Design the shaft that joins a hand lever to a lifting crank inside a portable machine. Measured from the outer face of the first bearing block, the blocks fill 0 to 10 mm and 57.4 to 67.4 mm, and each holds a PTFE-lined bush of 12 mm bore. The lever's hub is centred at 16.2 mm and the crank's at 51.2 mm. Both have 12 mm bores and 4 mm spring pins. The lever's pin has to enter from the side and the crank's from above, since their arms block the other ways. The shaft turns 21.6 degrees by hand and carries 11.3 N m between the hubs when the machine is lifted. Yearly need: 150.

Everything on this shaft has a 12 mm bore, so it stays one plain diameter, 11.97 mm, and both hubs and both blocks slide on from the ends. It is 67.4 mm long and ends flush with the blocks.

The 4 mm pin holes are what weakens it. In the plain shaft 11.3 N m gives about 34 MPa of shear. Even three times that at a hole is near 100 MPa, which 42CrMo4 carries easily. The two holes lie square to each other, so each pin can be driven right through past its own hub's arm.

It is turned from bar and cross drilled. Chamfers of 0.5 mm on both ends lead it into the bushes without scraping their lining.

The model, in CadQuery:

```python
"""Lever shaft."""

import cadquery as cq

LEVER_Y = 84
SHAFT_D = 12
ROCKER_T = 10
ROCKER_PIN = 4
MAGNET_Y = 124
LEVER_SHAFT_D = SHAFT_D - 0.03
HOLDER_Y = LEVER_Y + ROCKER_T / 2
BLOCK_T = 10
BUSH_Y = (LEVER_Y - 1.2, MAGNET_Y + ROCKER_T / 2 + 1.2)
SHAFT_Y = (BUSH_Y[0] - BLOCK_T, BUSH_Y[1] + BLOCK_T)


def shaft_holes(r):
    """The pin holes of the holder and the crank lie square to each other, so that each pin can be driven right through."""
    holder = cq.Workplane("YZ", origin=(0, 0, HOLDER_Y - SHAFT_Y[0])).circle(ROCKER_PIN / 2).extrude(r, both=True)
    crank = cq.Workplane("XZ", origin=(0, 0, MAGNET_Y - SHAFT_Y[0])).circle(ROCKER_PIN / 2).extrude(r, both=True)
    return holder, crank


r, length = LEVER_SHAFT_D / 2, SHAFT_Y[1] - SHAFT_Y[0]
holder, crank = shaft_holes(SHAFT_D / 2)
result = (
    cq.Workplane("XY")
    .circle(r)
    .extrude(length)
    .faces("<Z or >Z")
    .edges()
    .chamfer(0.5)
    .cut(holder)
    .cut(crank)
)
```
